A two-bladed carbon lift rotor is clamped on its motor by four screws, whose small heads would bite into the carbon. This piece goes between the heads and the hub.

- The rotor's hub is 40 mm in diameter and 12 mm thick.
- Four M4 cap screws, with 7 mm heads, stand on a 23 mm circle.
- The motor's 10 mm centring boss passes through the hub and stands 2 mm out of it.
- The rotor pulls up to 300 N and takes up to 15 N m, at 5,700 rpm.
- It must be balanced by its shape, and stand rain.
- Eight go on each aircraft, 160 a year.

The four heads alone would press on only about 96 mm² of carbon. A disc as wide as the hub offers some 1,100 mm², so it is 40 mm in diameter, with nothing standing out into the air.

It is 3 mm thick, stiff enough to carry the squeeze out from the heads and 1 mm more than the boss stands proud, so the boss stays below the surface. The middle hole is 10.2 mm and centres the disc on the boss. The screw holes are 4.3 mm.

All of this is a flat outline with round holes, so it is laser cut from 6061-T6 sheet without any tool. It is then painted thinly all over, in the holes too, because bare aluminium corrodes against carbon in the rain. Four equal holes on one circle keep it in balance, and it fits either way up.

The model, in build123d:

```python
"""Rotor hub plate."""

import math
from build123d import *

ROTOR_HUB = (40, 12)
ROTOR_BOLTS = 23
SIDE_T = 3


def sin(degrees):
    return math.sin(math.radians(degrees))


def cos(degrees):
    return math.cos(math.radians(degrees))


def circle_of(d, n, start=0):
    return [(d / 2 * cos(start + 360 * k / n), d / 2 * sin(start + 360 * k / n)) for k in range(n)]


def round_holes(places, d):
    with Locations(*places):
        Circle(d / 2, mode=Mode.SUBTRACT)


d = ROTOR_HUB[0]
bolts = ROTOR_BOLTS
n = 4
hole = 4.3

with BuildPart() as plate:
    with BuildSketch():
        Circle(d / 2)
        round_holes(circle_of(bolts, n), hole)
        round_holes([(0, 0)], 10.2)
    extrude(amount=SIDE_T)

result = plate.part
```
